- Moving rear part of a small drone's tailplane, between two fins whose inner faces are 278 mm apart.
- The fixed tailplane ahead of it is 4 mm thick. The hinge gap is 2 mm, bridged by polypropylene film that is heat-welded to both parts.
- It swings 20° each way.
- One control horn drives it, 3.5 mm right of the middle and 16 mm behind the hinge line. Its backing plate has two 4.8 mm bosses, 17 mm apart along the span.
- Air load in a 30 m/s dive: about 5 N over the whole surface.
- It lies 0.4 m behind the balance point, so each gram must be paid for in the nose.
- 300 a year.

Polypropylene film welds only to polypropylene, and mass this far aft is costly. Fluted polypropylene sheet answers both: at 4 mm thick with 0.35 mm skins this piece weighs about 7 g, against 30 g if solid.

It is a plain strip, 274 × 30 mm, which leaves 2 mm to each fin. The flutes run along the span. All but the last are closed tubes, so the strip resists the bending and twist of being driven from one horn near the middle.

The flutes are placed so that a web closes the front edge. The hinge film is welded there, and an open flute would let the skins fold. At the trailing edge the last flute is cut open and leaves two thin lips, which is acceptable where the load is least.

Two holes of 4.9 mm take the backing plate's bosses. The router needs no tooling.

CAD program (CadQuery, mm):

```python
"""Elevator. X runs to the right from the tailplane's middle, Y forward and Z up; the hinge line lies at y = -403, the underside on z = 0."""

import cadquery as cq

SPAN = 1000
BODY_X = 137
BODY_RIB_T = 2
BOOM_X = BODY_X + BODY_RIB_T  # a fin's inner face
HORN_PITCH = 17
BOSS_HOLE = 4.9
ARM_T = 2
ARM_FACE = 15
SKIN = 0.35
STAB_FLUTE = 5.5
STAB_T = 4
ELEVATOR_Y = -403
ELEVATOR_END = -434
ELEVATOR_X = BOOM_X - 2
ELEVATOR_GAP = 2
TAIL_SERVO_X = 17.5
TAIL_HORN_Y = -419
SIDES = (1, -1)
TAIL_HORN_X = TAIL_SERVO_X - ARM_FACE + ARM_T / 2


def flutes(y, pitch, through):
    """The middles of the flutes that a piece spans, one of which lies at y = through."""
    return [through + k * pitch for k in range(round((y[0] - through) / pitch) - 1, round((y[1] - through) / pitch) + 2)]


ELEVATOR_FRONT = ELEVATOR_Y - ELEVATOR_GAP / 2
ELEVATOR_FLUTES = flutes(
    (ELEVATOR_END, ELEVATOR_FRONT), STAB_FLUTE, ELEVATOR_Y - (ELEVATOR_GAP + STAB_FLUTE) / 2 - SKIN
)

sheet = (
    cq.Workplane("XY")
    .moveTo(0, (ELEVATOR_END + ELEVATOR_FRONT) / 2)
    .rect(2 * ELEVATOR_X, ELEVATOR_FRONT - ELEVATOR_END)
    .pushPoints([(TAIL_HORN_X + s * HORN_PITCH / 2, TAIL_HORN_Y) for s in SIDES])
    .circle(BOSS_HOLE / 2)
    .extrude(STAB_T)
)

channels = (
    cq.Workplane("YZ")
    .pushPoints([(y, STAB_T / 2) for y in ELEVATOR_FLUTES])
    .rect(STAB_FLUTE - SKIN, STAB_T - 2 * SKIN)
    .extrude(SPAN / 2, both=True)
)

result = sheet.cut(channels)
```
